A levitated pump rotor is held along its axis by two ring magnets that pull on a disc near the shaft's lower end. Design the disc. Depths are below the shaft's shoulder, which faces down.
- Shaft: seat 14.98 mm across below a 19.7 mm shoulder. A nut clamps the disc from below.
- Magnets: upper pole faces at 4.35 mm, lower ones at 13.35 mm. Each has an inner pole from 35 to 50 mm across and an outer pole from 72 mm outward. Both gaps are 0.5 mm when floating.
- The disc turns in a pocket 82 mm across.
- A touchdown bearing with a 20 mm bore has its lower face 0.15 mm above the shoulder. It must stop the rotor's upward travel there, before any pole is touched.
- The rotor weighs 92 N and turns at 27,000 rpm.
- Dry nitrogen; 400 a year.

The disc must carry magnetic flux and stand its own spin, so it is C45 steel, turned, ground on the faces that set the gaps, and nickel-plated.

The poles are 9 mm apart, and two gaps of 0.5 mm leave a disc 8 mm thick. At the inner pole's edge that gives 2π x 25 x 8 = 1,257 mm² for the flux, more than the pole's own 1,001 mm², so the disc does not choke it. An outside diameter of 80 mm puts 880 mm² under the outer pole, close to the inner one, and leaves 1 mm in the pocket.

A hub 26 mm across rises 4.85 mm from the disc to the shoulder. It is wider than the bearing's 20 mm bore, so its end meets the inner ring after 0.15 mm, with 0.35 mm still left at the pole.

The rim runs at 113 m/s, so the bore sees 0.825 x 7,850 x 113² = 83 MPa, against a yield near 300.

CAD program (CadQuery, mm):

```python
"""Thrust disc. z runs up from its lower face, and the shaft's shoulder is at z = 12.85.

LOW_BEARING_Z and DISC_Z are heights over the floor that the pump stands on.
"""

import cadquery as cq

LANDING_GAP = 0.15
LOW_BEARING_Z = 69
STOP_D = 26
DISC_SEAT = 15
DISC_D, DISC_T, DISC_Z = 80, 8, 56

hub = LOW_BEARING_Z - LANDING_GAP - DISC_Z

disc = cq.Workplane("XY").circle(DISC_D / 2).extrude(DISC_T).edges("%CIRCLE").chamfer(0.3)
disc = disc.union(cq.Workplane("XY").circle(STOP_D / 2).extrude(hub))
disc = disc.faces("|Z").faces(">Z[-2]").edges(cq.selectors.RadiusNthSelector(0)).fillet(1)
disc = disc.faces(">Z").edges().chamfer(0.3)
disc = disc.faces(">Z").workplane().hole(DISC_SEAT)
disc = disc.faces(">Z").edges(cq.selectors.RadiusNthSelector(0)).chamfer(0.5)

result = disc
```
